A parking brake on a lift arm needs a bracket. The arm's hub is a steel cylinder 108 mm across with an upright axis. Behind it hangs a compact air cylinder, 75.5 mm square, whose centre is 100 mm from the hub's axis. The cylinder's upper face bears against the underside of the bracket, and it has four M8 threads on a 56.5 mm square.

When the brake is on, the cylinder pushes down on a disc and so pushes the bracket up with up to 2,100 N. The shoe drags sideways with about 880 N, 78 mm below the bracket's underside. The bracket must not yield, and must leave the cylinder's screws open from above. It works indoors, with washing down. We build 60 arms a year, with one such brake on each hub.

The push acts 46 mm behind the hub's face, so the root sees 2,100 × 46 = 97 N m. An 80 mm wide plate 7.94 mm thick has 840 mm³ there, which gives 115 MPa. The drag acts 82 mm below the plate's middle and twists it with 880 × 82 = 72 N m, which adds 46 MPa of shear. Together they make √(115² + 3 × 46²) = 140 MPa, well under the 355 MPa at which S355 yields. A 4.76 mm plate would reach about 320 MPa from the push alone and 380 MPa with the twist, and so would yield.

A flat laser-cut plate is enough, welded to the hub and painted with it. Its front edge is cut to a 54.1 mm radius, 0.1 mm over the hub's, so it finds its own distance from the hub's axis, while a jig sets its height and direction. It wraps the hub with a long curved weld. That weld also takes the sideways drag.

The plate runs 42 mm behind the cylinder's centre and so covers the whole cylinder. Four 9 mm holes give the M8 screws a little adjustment over the disc. The two rear corners are rounded to 5 mm.

The part in FreeCAD (millimetres):

```python
"""Swivel brake plate.

The origin is on the air cylinder's axis, at the plate's underside; z points up, and the hub's axis is at x = 100.
"""

import FreeCAD as App
import Part
from FreeCAD import Vector

PLATE_8 = 7.94
CLEAR = {3: 3.4, 4: 4.5, 5: 5.5, 6: 6.6, 8: 9, 10: 11, 12: 13.5, 16: 17.5, 20: 22}  # ISO 273 medium
HUB_D = 108
INNER_W = 80
INNER_START = 38
COPE_PLAY = 0.1
BRAKE_TG = 56.5
BRAKE_SCREWS = [(sx * BRAKE_TG / 2, sy * BRAKE_TG / 2) for sy in (-1, 1) for sx in (-1, 1)]
SWIVEL_BRAKE_R = 100
BRAKE_OVERHANG = 42
BRAKE_PLATE = PLATE_8

plate = Part.makeBox(
    SWIVEL_BRAKE_R + BRAKE_OVERHANG - INNER_START - 2,
    INNER_W,
    BRAKE_PLATE,
    Vector(-BRAKE_OVERHANG, -INNER_W / 2, 0),
)
corners = [e for e in plate.Edges if abs(e.Length - BRAKE_PLATE) < 1e-6 and e.CenterOfMass.x < 0]
plate = plate.makeFillet(5, corners)

hub = Part.makeCylinder(HUB_D / 2 + COPE_PLAY, BRAKE_PLATE + 2, Vector(SWIVEL_BRAKE_R, 0, -1))
holes = [Part.makeCylinder(CLEAR[8] / 2, BRAKE_PLATE + 2, Vector(x, y, -1)) for x, y in BRAKE_SCREWS]
plate = plate.cut([hub] + holes)

result = plate
Part.show(result)
```
